Finger and thumb turn this part to tune one string of a bass. It sits on the end of a steel worm shaft, 4.72 mm in diameter with two flats 3.7 mm apart. Datum is the outer face of a 7 mm spring washer on that shaft: the part's inner face presses there, and the shaft ends 7.5 mm further out. The end has an M2 thread, 7.5 mm deep, for an M2 × 16 cap screw with a 3.8 mm head.

Torque is up to 0.25 N m, either way. The next tuner's axis is 37 mm away, and both parts may lie in the same plane. Nothing limits the length up to 35 mm. Hands are sweaty, and the part is in full view, so no sharp edges and no screw head standing proud. 5,000 a year.

A flat, flared blade with a flat-sided socket suits die casting, and 5,000 a year pays for the die. I cast it in zinc, with one slide for the socket and one for the screw hole, then tumble and gold plate it.

The blade spreads to about 30 mm, so neighbours 37 mm apart pass each other. At 0.25 N m, two fingers 24 mm apart push with only about 10 N each. It is 6 mm thick with edges rounded to 2 mm, and its outer end is hollowed.

The socket is 7.5 mm deep, so the key seats on the shaft's end when the screw is tightened, and the spring washer keeps its set gap. It has 0.15 mm of play on the shaft and at least 1 mm of zinc round it. The screw's seat lies 18 mm from the inner face. That leaves 5.5 mm of thread in the shaft and sinks the head below the hollow end.

The part in FreeCAD (millimetres):

```python
"""Key."""

from math import radians, tan
import FreeCAD as App
import Part
from FreeCAD import Vector

SHAFT_BORE = 4.8
RUN = 0.08
WORM_FLATS = 3.7
KEY = [(0, 3.5, 0), (10, 4.5, 12), (17, 15.5, 4), (25.5, 13.5, 4)]
KEY_NOTCH = 20.5
KEY_NOTCH_R = 18
KEY_T = 6
KEY_EDGE = 2
KEY_SOCKET = 7.5
KEY_SEAT = 18
KEY_HOLES = (4, 2.2)
KEY_PLAY = 0.15
CORE_DRAFT = 1.2


def key_body():
    outline = [*[(x, -y) for x, y, r in KEY], (KEY_NOTCH, 0), *[(x, y) for x, y, r in KEY[::-1]]]
    points = [Vector(x, y, -KEY_T / 2) for x, y in outline]
    key = Part.Face(Part.makePolygon(points + points[:1])).extrude(Vector(0, 0, KEY_T))
    for x, y, r in [*KEY[1:], (KEY_NOTCH, 0, KEY_NOTCH_R)]:
        corners = []
        for edge in key.Edges:
            c = edge.CenterOfMass
            if abs(c.x - x) < 0.1 and abs(abs(c.y) - y) < 0.1 and abs(c.z) < 0.1:
                corners.append(edge)
        key = key.makeFillet(r, corners)
    rims = [
        edge for edge in key.Edges
        if abs(abs(edge.CenterOfMass.z) - KEY_T / 2) < 1e-4 and edge.CenterOfMass.x > 1e-4
    ]
    return key.makeFillet(KEY_EDGE, rims)


def key_socket():
    width = WORM_FLATS + KEY_PLAY
    flats = Part.makeBox(KEY_SOCKET, 2 * SHAFT_BORE, width, Vector(0, -SHAFT_BORE, -width / 2))
    bore = Part.makeCylinder((SHAFT_BORE - RUN + KEY_PLAY) / 2, KEY_SOCKET, Vector(0, 0, 0), Vector(1, 0, 0))
    return bore.common(flats)


def key_screw_hole(end=KEY[-1][0]):  # cored, with draft
    draft = tan(radians(CORE_DRAFT))
    head, shank = (d / 2 for d in KEY_HOLES)
    length = KEY_SEAT - KEY_SOCKET
    shank_hole = Part.makeCone(shank, shank + draft * length, length, Vector(KEY_SOCKET, 0, 0), Vector(1, 0, 0))
    length = end - KEY_SEAT
    head_hole = Part.makeCone(head, head + draft * length, length, Vector(KEY_SEAT, 0, 0), Vector(1, 0, 0))
    return shank_hole.fuse(head_hole)


result = key_body().cut(key_socket()).cut(key_screw_hole())
Part.show(result)
```
